The heel of a robot's plastic base cover has a hatch over the fuses and boards. The cover is only 3 mm thick and curved, and its cut edge is floppy. A frame under that edge must stiffen it and carry the lid flush. Datum: the hatch's centre, y towards the heel, heights from the floor.
- Hatch: 300 x 120 mm, corners of 12 mm radius.
- The lid is as thick as the cover and has three round pegs of 12 mm, at (95, 52), (-95, 52) and (0, -52). They end at heights of 135, 135 and 132 mm.
- An M4 screw through each peg must hold through many openings.
- Load: 300 N, if a child steps on the lid.
- The cover's outside must stay unbroken. 60 a year.

The frame has to fit a curved underside all the way round, so it is printed in PA12 and glued in place. It reaches 20 mm under the cover for the glue and 5 mm into the hatch as a ledge. A lap of 8 mm would seem enough: with about 6,700 mm² of glue, 300 N spread all round is only 0.04 MPa. But a foot over one peg pulls down on the glue beside that peg, 12 mm off the glue's middle. Even if 60 mm of the frame's length shares it, that is 300 / (60 x 8) + 6 x 300 x 12 / (60 x 8²) = about 6 MPa at the hatch's edge, where glue on nylon should be trusted with no more than 2. Far from the pegs, as at the front corners, a foot bends the lid onto the ledge, up to 9 mm off the glue's middle, and the same sum gives about 5 MPa. With 20 mm the glue's middle lies 6 mm farther out, but the wider glue more than makes up for it: 300 / (60 x 20) + 6 x 300 x 18 / (60 x 20²) = 1.6 MPa at the pegs, and about 1.4 MPa elsewhere. So the glue carries the child. The lap can't grow much more, as the cover's holes for the legs begin 1 mm in front of it. Measured upward it is 3.8 mm thick and lies 0.2 mm below the cover for the bond.

At the three pegs it grows into 17 mm bosses. A 13 mm pocket in each takes the peg and sets the lid's height, so the lid sits flush without relying on the ledge. Threads cut in nylon would wear out, so each boss has a 5 mm hole, 9 mm deep, for a melted-in M4 insert.

The part in FreeCAD (millimetres):

```python
"""Lid frame. Stiffens the hatch's edge from below, and carries the lid.

The hatch's centre lies at x = 0, y = 155 here; z is the height from the floor.
"""

import math

import FreeCAD as App
import Part
from FreeCAD import Vector

FORMED = 3
GLUE = 0.1
BASE_W, BASE_L, BASE_Y = 484, 580, -11  # the heel reaches nearly as far behind the legs as the toes before them
BASE_CROWN, BASE_CORNER = 1500, 110
PLATE, CASTOR_H = 6, 52
DECK = CASTOR_H + PLATE
RIM_T = 10
RIM_TOP = DECK + RIM_T
SHOE_X = (9, 23, 45, 70, 120, 170, 195, 215, 245)
SHOE = [  # y, then the height of the cover at each SHOE_X
    (-305, 98, 100, 104, 109, 112, 112, 111, 110, 108),
    (-260, 109, 111, 116, 122, 125, 124, 121, 118, 114),
    (-220, 123, 124, 128, 134, 138, 136, 131, 126, 120),
    (-180, 140, 141, 145, 151, 155, 152, 145, 137, 126),
    (-130, 158, 160, 168, 181, 189, 182, 168, 153, 134),
    (-80, 166, 170, 190, 220, 236, 221, 198, 172, 142),
    (-40, 166, 176, 220, 241, 244, 242, 226, 186, 146),
    (0, 166, 176, 229, 244, 244, 244, 234, 191, 148),
    (40, 163, 172, 219, 241, 244, 242, 226, 186, 146),
    (85, 149, 153, 176, 210, 230, 214, 194, 169, 141),
    (140, 131, 133, 141, 155, 168, 165, 158, 148, 132),
    (283, 124, 124, 125, 128, 131, 131, 129, 126, 122),
]
SHOE_EDGE, SHOE_START = 30, 12  # width of the rounded edge, and the angle at which it leaves the rim
HATCH_Y, HATCH, HATCH_R, HATCH_LEDGE, HATCH_LAP = 155, (300, 120), 12, 5, 20  # over fuses, boards and wheel driver; the wide lap keeps a foot on the lid from peeling the glue
LID_SCREWS, LID_SEAT = [(95, 207), (-95, 207), (0, 103)], 10
Z = Vector(0, 0, 1)


def boss(d, length, points, way=Z):
    return [Part.makeCylinder(d / 2, length, p, way) for p in points]


def curve(table, u):
    """The columns of a table at u, on curves that pass through its rows and never overshoot them."""
    k = min(max(sum(r[0] <= u for r in table) - 1, 0), len(table) - 2)
    rate = lambda j, i: (table[j + 1][i] - table[j][i]) / (table[j + 1][0] - table[j][0])

    def slope(j, i):
        p, q = rate(max(j - 1, 0), i), rate(min(j, len(table) - 2), i)
        return 2 * p * q / (p + q) if p * q > 0 else 0

    a, b = table[k], table[k + 1]
    h = b[0] - a[0]
    t = min(max((u - a[0]) / h, 0), 1)
    return [(1 + 2 * t) * (1 - t) ** 2 * a[i] + t * (1 - t) ** 2 * h * slope(k, i) + t * t * (3 - 2 * t) * b[i] + t * t * (t - 1) * h * slope(k + 1, i) for i in range(1, len(a))]


def spaced(line, count):
    """Points at even steps along a fine line."""
    run = [0]
    for a, b in zip(line, line[1:]):
        run.append(run[-1] + (b - a).Length)
    points, i = [], 0
    for k in range(count + 1):
        s = run[-1] * k / count
        while i < len(line) - 2 and run[i + 1] <= s:
            i += 1
        points.append(line[i] + (line[i + 1] - line[i]) * ((s - run[i]) / (run[i + 1] - run[i])))
    return points


def lofted(net, wall):
    """The room that lies one wall inside a net of points, whose rows are rings."""
    moved = []
    for i, row in enumerate(net):
        up, down, n = net[min(i + 1, len(net) - 1)], net[max(i - 1, 0)], len(row)
        k = min(math.ceil(3 / (row[1] - row[0]).Length), n // 6)  # neighbours far enough off to give a steady normal
        ring = []
        for j, p in enumerate(row):
            normal = (row[(j + k) % n] - row[j - k]).cross(up[j] - down[j])
            ring.append(p + normal * (wall / normal.Length))
        moved.append(ring)
    ends = [[Vector(p.x, p.y, sum(q.z for q in row) / len(row)) for p in row] for row in (moved[0], moved[-1])]
    wires = []
    for row in (ends[0], *moved[1:-1], ends[1]):
        spline = Part.BSplineCurve()
        spline.interpolate(Points=row, PeriodicFlag=True, Parameters=[float(k) for k in range(len(row) + 1)])
        spline.setOrigin(len(row) // 2 + 1)  # the seam runs through the toes, clear of the hatch
        wires.append(Part.Wire([spline.toShape()]))
    return Part.makeLoft(wires, True, False, False, 8)


def base_plan():
    """The outline of the base: four crowned sides and four round corners."""
    reach = (BASE_CROWN - BASE_W / 2, BASE_CROWN - BASE_L / 2)
    # a corner's centre lies equally far from the centres of the two crowns that it joins
    d = math.hypot(reach[0], reach[1])
    h = math.sqrt((BASE_CROWN - BASE_CORNER) ** 2 - d * d / 4)
    corner = Vector(reach[1] * h / d - reach[0] / 2, reach[0] * h / d - reach[1] / 2, 0)
    grow = BASE_CROWN / (BASE_CROWN - BASE_CORNER)
    to_x, to_y = Vector(reach[0], 0, 0), Vector(0, reach[1], 0)
    side = (corner + to_x) * grow - to_x
    end = (corner + to_y) * grow - to_y
    out = side + end - corner * 2
    middle = corner + out * (BASE_CORNER / out.Length)

    def at(p, i, j):
        return Vector(i * p.x, BASE_Y + j * p.y, 0)

    arcs = []
    for i in (1, -1):
        arcs.append(Part.Arc(at(side, i, 1), Vector(i * BASE_W / 2, BASE_Y, 0), at(side, i, -1)))
        arcs.append(Part.Arc(at(end, 1, i), Vector(0, BASE_Y + i * BASE_L / 2, 0), at(end, -1, i)))
        for j in (1, -1):
            arcs.append(Part.Arc(at(side, i, j), at(middle, i, j), at(end, i, j)))
    return Part.Wire(Part.sortEdges([a.toShape() for a in arcs])[0])


def shoe_height(x, y):
    across = list(zip(SHOE_X, curve(SHOE, y)))
    return curve([(0, across[0][1]), *across], abs(x))[0]


def base_net():
    rim = sorted(base_plan().discretize(721)[:-1], key=lambda p: math.atan2(p.x, p.y) % math.tau)
    heel, columns, start = Vector(0, BASE_Y + BASE_L / 2, 0), [], math.radians(SHOE_START)
    for p in spaced([heel, *rim[1:-1], heel], 104)[:-1]:
        line = []
        for k in range(31):
            t = k * math.pi / 60
            q = p * (1 - SHOE_EDGE * (math.cos(start) - math.cos(t)) / p.Length)
            line.append(q + Z * (RIM_TOP + (shoe_height(q.x, q.y) - RIM_TOP) * (math.sin(t) - math.sin(start)) / (1 - math.sin(start))))
        for k in range(1, 161):
            r = q * (1 - 0.96 * k / 160)
            line.append(r + Z * shoe_height(r.x, r.y))
        points = spaced(line, 112)
        columns.append(points[:97:3] + points[98:107:2] + points[107:])  # closer in the valley between the shoes
    return [list(row) for row in zip(*columns)]


LID_SEATS = [Vector(x, y, round(shoe_height(x, y)) - LID_SEAT) for x, y in LID_SCREWS]


def hatch(grow):
    w, l = HATCH[0] + 2 * grow, HATCH[1] + 2 * grow
    block = Part.makeBox(w, l, 150, Vector(-w / 2, HATCH_Y - l / 2, 105))
    return block.makeFillet(HATCH_R + grow, [e for e in block.Edges if e.BoundBox.ZLength > 1])


base_skin = lofted(base_net(), FORMED)

frame = hatch(HATCH_LAP).cut(hatch(-HATCH_LEDGE))
frame = frame.cut(base_skin.translated(Vector(0, 0, -FORMED - 1)))
frame = frame.fuse(boss(17, 3 * LID_SEAT, [p - Z * 9 for p in LID_SEATS])).removeSplitter()
frame = frame.common(base_skin.translated(Vector(0, 0, -2 * GLUE)))
frame = frame.cut(boss(13, 2 * LID_SEAT, LID_SEATS))
frame = frame.cut(boss(5, 9, LID_SEATS, Z * -1))  # for M4 inserts

result = frame
Part.show(result)
```
